The user winds a lamp wick up and down by a small thumbwheel outside the burner. This shaft carries the motion in. Positions run along its own axis, with x = 0 at the burner's centre.

- Thumbwheel: 1.2 mm thick, 14 mm across, with a 2.1 mm square hole; its inner face is at x = 42.
- Two toothed wheels, 0.8 mm thick with 3.1 mm bores, centred at x = ±6. They must not turn or shift on the shaft.
- Near bearing: sheet walls round x = 17, with an opening 3.15 mm wide.
- Far bearing: sheet walls between x = -16.15 and -18.1, with an opening 2.35 mm wide. It must locate the shaft endways.
- The burner's rim passes 2.4 mm above the axis, between the near bearing and the thumbwheel.

Allow for a clumsy 20 N at the thumbwheel's rim. It runs oily and warm, and 50,000 are needed each year.

A 20 N push acts about 25 mm outside the near bearing: 500 N·mm. On a 3 mm shaft that gives 500 / 2.65 = 190 MPa, which cold-worked brass takes. At 2.2 mm it would be about 480 MPa, and the shaft would bend. So the long side is 3 mm and only the far journal is 2.2.

I cold head it from 4 mm brass wire, which wastes almost nothing. The wire's full size stays as a band between the toothed wheels, and each wheel is pressed up to it from its own end. The bores slip over the 3 mm shaft and grip a rolled knurl of 3.2 mm.

The tenon starts 1.9 mm square, and peening swells it until it fills the thumbwheel's hole. The far end is peened to a 3.8 mm head. Head and shoulder stand on either side of the far bearing's walls and leave about 0.3 mm of end play.

The part in CadQuery (millimetres):

```python
"""Shaft. The origin is at the shoulder of the tenon. The knurls are drawn plain"""

import cadquery as cq

FIT = 0.2  # play of the tenon in the thumbwheel's hole, before peening
WHEEL_T = 0.8
WHEEL_PITCH = 12
SHAFT_D = 3
SHAFT_L = 58
BAND_D, BAND_X = 4, (WHEEL_PITCH - WHEEL_T) / 2  # a wheel is pressed on from each end, up to this band
KNURL_D, KNURL_X, KNURL_LEAD = 3.2, BAND_X + 1.6, 0.4
JOURNAL_D, JOURNAL_L = 2.2, 2.2  # the far bearing takes the end thrust, between a shoulder and a peened head
TENON, PEEN_D, PEEN_H = 2.1, 3.8, 0.6  # peening swells the tenon until it fills the thumbwheel's hole
KNOB_X = 42
KNOB_T = 1.2
RAW_TENON, RAW_TENON_L, RAW_JOURNAL_L = TENON - FIT, KNOB_T + 2, JOURNAL_L + 1.7  # before peening
WHEEL_SEAT = [(BAND_D / 2, BAND_X), (KNURL_D / 2, BAND_X), (KNURL_D / 2, KNURL_X), (SHAFT_D / 2, KNURL_X + KNURL_LEAD)]
SHAFT = [(SHAFT_D / 2, -SHAFT_L), *[(r, -KNOB_X - x) for r, x in reversed(WHEEL_SEAT)],
         *[(r, x - KNOB_X) for r, x in WHEEL_SEAT], (SHAFT_D / 2, 0)]
peened = True

tenon, tenon_l, tail_l = (TENON, KNOB_T, JOURNAL_L) if peened else (RAW_TENON, RAW_TENON_L, RAW_JOURNAL_L)
shaft = (
    cq.Workplane("XZ")
    .polyline([(0, -SHAFT_L), *SHAFT, (0, 0)])
    .close()
    .revolve(360, (0, 0, 0), (0, 1, 0))
    .union(cq.Workplane("XY").rect(tenon, tenon).extrude(tenon_l))
    .union(cq.Workplane("XY", origin=(0, 0, -SHAFT_L)).circle(JOURNAL_D / 2).extrude(-tail_l))
)
if peened:
    shaft = (
        shaft
        .union(cq.Workplane("XY", origin=(0, 0, KNOB_T)).circle(PEEN_D / 2).extrude(PEEN_H))
        .union(cq.Workplane("XY", origin=(0, 0, -SHAFT_L - JOURNAL_L)).circle(PEEN_D / 2).extrude(-PEEN_H))
        .edges("<Z or >Z")
        .fillet(0.4)
    )

result = shaft
```
